Pivots in a toy gripper are snapped together by hand from two flat pieces, crossed at right angles. This piece enters from behind and closes the pin over two layers. Datum: the plane under the front piece's head, depths toward the rear.

- The layers are 4 to 4.1 mm thick in all, with 10 mm holes. They must turn freely between the two heads.
- The front piece is 2 to 2.05 mm thick. Under its head is a web 1.5 mm deep; from there its two legs run on to 17.5 mm, 2.05 mm apart.
- Barbs on the legs, as thick as that piece, face inward and catch at 14.5 mm. They stand 1 mm apart.
- At the jaw pivots, a moving link passes 9.0 mm from the pin's axis, just behind the layers.
- Side load: about 100 N in a hard bite, at a jaw's pivot. A bare thumb closes the pin.
- Four per gripper, so 80,000 a year.

The legs of the front piece are 2.05 mm apart, so this half is 2 mm plywood. It is laser-cut, with the grain along its shank.

Its head bears at 4.3 mm, which leaves the layers 0.2 to 0.3 mm of end play. The head is 14.5 mm long, 2.25 mm past the hole at each end, and sweeps a radius of 7.3 mm. That clears the passing link by 1.7 mm.

The shank is 9.55 mm wide, so its corners run in the 10 mm hole with about 0.25 mm of play. At its front end, a slot 2.05 mm wide and 1.8 mm deep takes the 1.5 mm web. The spare 0.3 mm lets the barbs catch before the slot bottoms. Chamfers of 0.4 mm lead the legs in.

At the back, a notch 3 mm wide has its floor at 14.5 mm for the barbs. The flat back ends at 18 mm, 0.5 mm beyond the front piece's legs, so the thumb pushes on this half.

CAD program (FreeCAD, mm):

```python
"""Short rear pin half. For two layers: the pivots and the slider pins. Its head is SHORT_GRIP from the tips of its legs."""

import FreeCAD as App
import Part
from FreeCAD import Vector

SHEET = 2
GRADE = 0.05  # a sheet is at most so much thicker than SHEET
SLIP_SLOT = SHEET + GRADE  # takes any sheet of the grade without force
LEAD_IN = 0.4  # chamfer on corners that enter a slot or hole
SHANK_W = 9.55  # its corners run in the hole with 0.25 of play
HEAD_L = 14.5
SHORT_GRIP = 2 * SHEET + 0.3  # between the heads, with end play
PIN_WEB = 1.5  # the front half is slotted from here on
CATCH = 14.5  # the depth at which the barbs catch
CATCH_PLAY = 0.3  # the halves close so much further before their slots bottom
BARB_L = 3  # with its ramp of 15 degrees, which a thumb pushes home with about 16 N
REAR_HEAD_H = 2.5
REAR_HEAD_R = 1
REAR_HALF_L = CATCH + BARB_L + 0.5  # its flat back takes the thumb, and stands proud of the barbs
REAR_BACK_W = 9
BARB_NOTCH = SHEET + 1  # in that back; a fingernail spreads the barbs to part the pin


def corners(solid, *points):
    """The solid's edges across the sheet at these points, on both sides of the middle."""
    return [
        e for e in solid.Edges
        if any(Vector(abs(e.CenterOfMass.x), e.CenterOfMass.y, e.CenterOfMass.z).isEqual(Vector(x, y, 0), 1e-4)
               for x, y in points)
    ]


def rear_half(grip):
    """A T with a flat, notched back. The origin lies between the tips of its legs, which reach to the front half's head."""
    end, shank = HEAD_L / 2, SHANK_W / 2
    slot, notch = SLIP_SLOT / 2, BARB_NOTCH / 2
    head_end, back_end = (end, grip + REAR_HEAD_H), (REAR_BACK_W / 2, REAR_HALF_L)
    right = [
        (slot, PIN_WEB + CATCH_PLAY),
        (slot, LEAD_IN),
        (slot + LEAD_IN, 0),
        (shank - LEAD_IN, 0),
        (shank, LEAD_IN),
        (shank, grip),
        (end, grip),
        head_end,
        back_end,
        (notch, REAR_HALF_L),
        (notch, CATCH),
    ]
    left = [(-x, y) for x, y in reversed(right)]
    points = [Vector(x, y, -SHEET / 2) for x, y in right + left]
    outline = Part.makePolygon(points + points[:1])
    half = Part.Face(outline).extrude(Vector(0, 0, SHEET))
    return half.makeFillet(REAR_HEAD_R, corners(half, head_end, back_end))


result = rear_half(SHORT_GRIP)
Part.show(result)
```
